- Floor of a linear motor stage; joins its steel yoke to the host machine. 300 a year.
- Datum: x from the middle, y from the yoke's front face, z from the host's bed.
- Host: M4 bolts from above at x ±30 and ±90, y 47, and at x ±90, y -48. Two 4 mm dowels stand 5 mm proud at x ±120, y 47.
- Yoke: flat underside at z 9, from y 0 to 52. Its 4 mm dowels reach 3.5 mm down at x ±120, y 47. M3 threads at x -82.5, -22.5, 37.5 and 97.5, y 5, and at x 0 and ±60, y 47.
- End plates at x ±147: M3 at y -48, 5 and 47, z 5.
- Front wall at y -52: M2.5 at x ±133.5, z 6.
- A coil unit passes above the front part, no lower than z 15.
- End blows of 1.6 kN along x. Indoor air; keep it light.

All the screws lie in three lines along x, so the section can be constant: a lip and two ribs, 9 mm high, joined by 2 mm webs. That is an extrusion in 6063-T6, and 300 lengths a year carry its die. Feet, yoke ribs and ends are milled, then it is anodised black with the datum holes plugged.

The ribs are 8 and 9 mm wide, enough for the M3 threads in their ends. A relief under the front web leaves the base standing on two long feet.

Host and yoke dowels share one reamed hole at x -120 and one slot at x 120. They fill 5 and 3.5 mm of the 9 mm depth, so they never touch. The slot is 5.5 mm long and forgives 0.7 mm either way in their spacing. The yoke's seven screws come from below, countersunk 0.1 mm under the feet.

The part in build123d (millimetres):

```python
"""Base."""

from build123d import *

PITCH = {1.6: 0.35, 2: 0.4, 2.5: 0.45, 3: 0.5, 4: 0.7}
CLEAR = {2: 2.4, 2.5: 2.9, 3: 3.4, 4: 4.5}
CSK_HEAD, CSK_SINK = 6.72, 0.1  # ISO 10642 M3, and how far it lies under the face
CSK_D = CSK_HEAD + 2 * CSK_SINK
RUN_OUT = 2  # pitches of core hole under a blind thread
LEAD_IN = 0.3
SLIP = 0.03


def row(count, pitch, middle=0):
    return [middle + (k - (count - 1) / 2) * pitch for k in range(count)]


def span(length, middle=0):
    return middle - length / 2, middle + length / 2


LENGTH = 294
BASE_W = 104
FLOOR_Z = 4
SEAT_Z = 9  # top of the ribs that carry the yoke
WEB_T = 2
RIB_W = 8  # of the front rib and the front lip; the rear rib runs on to the edge and is 9 wide
LIP_Y, FRONT_RIB_Y = (RIB_W - BASE_W) / 2, 5
RELIEF_Y = (-42, -1)  # underside relief between the feet
PROFILE_R = 0.5
REAR_ROW_Y = 47
BOLT_X = row(4, 60)
LIP_BOLTS = [(x, LIP_Y) for x in (BOLT_X[0], BOLT_X[-1])]
MOUNT_HOLES = [*[(x, REAR_ROW_Y) for x in BOLT_X], *LIP_BOLTS]
DATUM_HOLE, DATUM_SLOT = [(x, REAR_ROW_Y) for x in row(2, 240)]
DATUM_SLOT_L = 5.5
BETWEEN_X = [(a + b) / 2 for a, b in zip(BOLT_X, BOLT_X[1:])]
POLE_PITCH, POLES = 30, 7
TRACK_X = 7.5
MAGNET_X = row(POLES, POLE_PITCH, TRACK_X)
BASE_SCREWS = [*[(x, FRONT_RIB_Y) for x in MAGNET_X[::2]], *[(x, REAR_ROW_Y) for x in BETWEEN_X]]  # M3 from below
PIN_D = 4
END_SCREWS = [(y, 5) for y in (LIP_Y, FRONT_RIB_Y, REAR_ROW_Y)]  # all in the base
END_THREAD = 7.5
WALL_SCREW_X, WALL_SCREW_Z = row(2, 267), 6
SMALL_THREAD = 5.2
TOP = (Align.CENTER, Align.CENTER, Align.MAX)
DOWN = (0, 0, -1)
FRONT = (0, -1, 0)


def patch(xs, ys, radius=0, mode=Mode.ADD):
    """A rectangle between two x and two y, in the open sketch."""
    size = abs(xs[1] - xs[0]), abs(ys[1] - ys[0])
    with Locations((sum(xs) / 2, sum(ys) / 2)):
        RectangleRounded(*size, radius, mode=mode) if radius else Rectangle(*size, mode=mode)


def facing(point, normal):
    return Location(Plane(origin=point, z_dir=normal))


def bore(d, depth):
    Cylinder(d / 2, depth, align=TOP, mode=Mode.SUBTRACT)


def tapped(d, depth):
    """A blind thread, with the core hole under it."""
    bore(d, depth)
    bore(d - PITCH[d], depth + RUN_OUT * PITCH[d])


def pin_hole(d, depth):
    """A reamed hole with its lead-in."""
    bore(d, depth)
    Cone(d / 2, d / 2 + LEAD_IN, LEAD_IN, align=TOP, mode=Mode.SUBTRACT)


def countersunk(depth):
    bore(CLEAR[3], depth)
    Cone(CLEAR[3] / 2, CSK_D / 2, (CSK_D - CLEAR[3]) / 2, align=TOP, mode=Mode.SUBTRACT)


def both_ends(y, z):
    return [facing((side * LENGTH / 2, y, z), (side, 0, 0)) for side in (-1, 1)]


def base_section(stock=0):
    """The profile, in y and z; stock is left on the feet and on the yoke's two ribs."""
    front, rear = span(BASE_W)
    ribs = span(RIB_W, FRONT_RIB_Y), (REAR_ROW_Y - RIB_W / 2, rear)
    with BuildSketch() as section:
        patch((front, ribs[0][0]), (-stock, FLOOR_Z))
        patch((ribs[0][0], rear), (-stock, WEB_T))
        patch((front, front + RIB_W), (0, SEAT_Z))
        for rib in ribs:
            patch(rib, (0, SEAT_Z + stock))
        patch(RELIEF_Y, (-stock, FLOOR_Z - WEB_T), mode=Mode.SUBTRACT)
        fillet([v for v in section.vertices() if stock or 0.1 < v.Y < SEAT_Z - 0.1 or v.X < front + RIB_W + 0.1 and v.Y > 0.1], PROFILE_R)
    return section.sketch


def datum_slot():
    with BuildSketch() as slot:
        with Locations(DATUM_SLOT):
            SlotOverall(DATUM_SLOT_L, PIN_D + SLIP)
    return slot.sketch


with BuildPart() as base:
    extrude(Plane.YZ * base_section(), amount=LENGTH / 2, both=True)
    with Locations(*[(*p, SEAT_Z) for p in MOUNT_HOLES]):
        bore(CLEAR[4], SEAT_Z)
    with Locations((*DATUM_HOLE, SEAT_Z), facing((*DATUM_HOLE, 0), DOWN)):
        pin_hole(PIN_D + SLIP, SEAT_Z)
    extrude(datum_slot(), amount=SEAT_Z, mode=Mode.SUBTRACT)
    chamfer(base.edges(Select.LAST).filter_by(Plane.XY), LEAD_IN)
    with Locations(*[facing((*p, 0), DOWN) for p in BASE_SCREWS]):
        countersunk(SEAT_Z)
    with Locations(*[end for y, z in END_SCREWS for end in both_ends(y, z)]):
        tapped(3, END_THREAD)
    with Locations(*[facing((x, -BASE_W / 2, WALL_SCREW_Z), FRONT) for x in WALL_SCREW_X]):
        tapped(2.5, SMALL_THREAD)

result = base.part
```
